A towed levelling head hangs from a cross beam, and two arms link that beam to hinges on the vehicle's rear wall. Please design the arm, 300 a year.

Datum: the beam's front face, 40 mm high, to which the arm is welded. The hinge axis is horizontal, parallel to the beam, at mid height and 161 mm ahead. A bearing sleeve, 28 mm outside and 46 mm long, must be welded into the arm there. Fixed lugs stand on both sides of the sleeve, with 51.4 mm between them. The wall's pad is 35 mm ahead of the axis.

The head tilts from -5 to 15 degrees. At full actuator force each hinge loads its arm with 1.0 kN along it and 750 N vertically. The arm lives outdoors in cement splash.

Vertical load at the hinge bends the arm most at the beam: 750 N x 161 mm = 121 N m. A 40 x 40 x 2 mm S235 box tube has a section modulus of about 3,500 mm³, so it sees 35 MPa, and the 1.0 kN along it adds some 3 MPa. Its height matches the beam's face, which gives a weld on all four sides.

The tube is sawn to 181 mm, 20 mm past the hinge axis. Its end corners then swing at a radius of 28 mm and clear the wall's pad by 7 mm at any tilt. At 40 mm wide, it stays 5.7 mm from the lug on each side.

A 28.2 mm hole goes through both side walls, so the sleeve is held at two places 40 mm apart and can be welded from outside.

With an open front end, slots of 4 mm above and below the sleeve would let cement and water into the tube, where no paint reaches. So the end has a cap: a steel plate 38 x 38 x 2 mm, welded on all round. With the sleeve and the beam's joint welded all round too, the tube is sealed. The cap's corners swing at a radius of 29 mm and still clear the wall's pad by 6 mm.

The model, in CadQuery:

```python
"""Carrier arm, drawn on its side: x runs ahead from the beam's front face, y = 0 is at mid height, and z runs along the hinge axis."""

import cadquery as cq

BEAM = 40
WALL = 2
TUBE_R = 3
CAP_WIDE = 38
CAP_T = 2
HINGE_X = -201
SLEEVE_D = 28
POLE_X = -382


def tube(wide, high, length, wall=WALL, r=TUBE_R):
    outside = cq.Workplane("YZ").rect(wide, high).extrude(length).edges("|X").fillet(r)
    inside = cq.Workplane("YZ").rect(wide - 2 * wall, high - 2 * wall).extrude(length).edges("|X").fillet(r - wall)
    return outside.cut(inside)


hinge = HINGE_X - POLE_X - BEAM / 2
arm = tube(BEAM, BEAM, hinge + BEAM / 2)

# the cap, welded on all round
cap = cq.Workplane("YZ").workplane(offset=hinge + BEAM / 2).rect(CAP_WIDE, CAP_WIDE).extrude(CAP_T)
arm = arm.union(cap)

sleeve_hole = cq.Workplane("XY", origin=(hinge, 0, -BEAM / 2)).circle((SLEEVE_D + 0.2) / 2).extrude(BEAM)
arm = arm.cut(sleeve_hole)

result = arm
```
